- Keeps the heat of a roller at 180 °C inside the frame, and holds its two temperature devices. 400 a year.
- Datum: x along the roller from its middle; s along the feed; n up from the track. The roller is 50 across, with its axis at s 0, n 38.2.
- A carrier passes below, up to n 13.5.
- Frame walls at x ±105 are 12 thick. Their tops lie at n 80, with M4 threads at x ±111, s ±25.
- Linings 5 thick are glued inside.
- Thermistor: M8 body at x −86.5, s 0.
- Cut-out: cap 15 across at x 90, s 0, sliding on two 4 mm posts at s ±12. Two springs push up on the hood with 2 N each. The cap must stop after 2.3 of lift, at n 80, while its terminals (13 x 6.3 overall) and reset button pass through.
- An M4 earth stud goes at x 40.

The load is small and the part is a cover, so 1.5 mm sheet will do. 5052 aluminium bends without cracking and stands the heat. Two bends make an upside-down channel, 76 wide inside. With linings in, that leaves 8 beside the roller and nearly 12 above it.

The walls reach down to n 22, which encloses most of the roller and still clears the carrier by 8.5. The channel is 209 long, half a millimetre short of each frame wall. Only the roof continues, as ears 67 wide that lie on the walls' tops and take the four screws.

The posts slide in 4.4 holes. Between them is a 22 x 14 opening: the terminals and button pass with room for insulation, but the 15 mm cap catches on the long edges, so the opening is also the upper stop.

An 8.2 hole takes the thermistor and a 4 mm hole the pressed-in earth stud. Anodising is masked at the earth contact.

CAD program (OpenSCAD, mm):

```openscad
// Hood.

$fn = 96;

SHEET = 1.5;
CLEAR_4 = 4.5;  // clearance hole for M4
BARREL_L = 188;
RUBBER_L = 158;
SPAN = 105;
PLATE = 12;
OUTSIDE = SPAN + PLATE;
HOOD_N = 80;
HOOD_HEM = 22;
HOOD_S = 38;
HOOD_SCREW_S = 25;
HOOD_L = 2 * SPAN - 1;
CUTOUT_X = 90;
CUTOUT_PITCH = 24;
POST_D = 4;
PROBE_X = -(BARREL_L + RUBBER_L) / 4;
HOOD_STUD = [40, 0];

HOOD_SCREWS = [for (i = [-1, 1], j = [-1, 1]) [i * (SPAN + PLATE / 2), j * HOOD_SCREW_S]];
CUTOUT_SCREWS = [for (i = [-1, 1]) [CUTOUT_X, i * CUTOUT_PITCH / 2]];

out = HOOD_S + SHEET;
top = HOOD_N + SHEET;
eps = 0.1;

// Section of a sheet folded down at both sides, open below the hem.
module folded(out, top, hem, t) {
    module core() {
        offset(delta = -2 * t) translate([-out, 0]) square([2 * out, top]);
    }
    difference() {
        offset(r = 2 * t) core();
        offset(r = t) core();
        translate([-out - 1, -1]) square([2 * out + 2, hem + 1]);
    }
}

module rectangle_rounded(x, y, r) {
    offset(r = r) square([x - 2 * r, y - 2 * r], center = true);
}

// Hole through the top sheet.
module hole(r) {
    translate([0, 0, HOOD_N - eps]) cylinder(r = r, h = SHEET + 2 * eps);
}

difference() {
    union() {
        rotate([90, 0, 90])
            linear_extrude(HOOD_L, center = true)
                folded(out, top, HOOD_HEM, SHEET);
        // ears that lie on the uprights
        translate([0, 0, HOOD_N])
            linear_extrude(SHEET)
                rectangle_rounded(2 * OUTSIDE, 2 * (HOOD_S - 3 * SHEET), 3);
    }
    for (p = HOOD_SCREWS) translate(p) hole(CLEAR_4 / 2);
    // the cut-out's posts slide in these
    for (p = CUTOUT_SCREWS) translate(p) hole(POST_D / 2 + 0.2);
    // 3 clear round the cut-out's tabs
    translate([CUTOUT_X, 0, HOOD_N - eps])
        linear_extrude(SHEET + 2 * eps)
            rectangle_rounded(22, 14, 2);
    translate([PROBE_X, 0]) hole(4.1);
    translate(HOOD_STUD) hole(2);
}
```
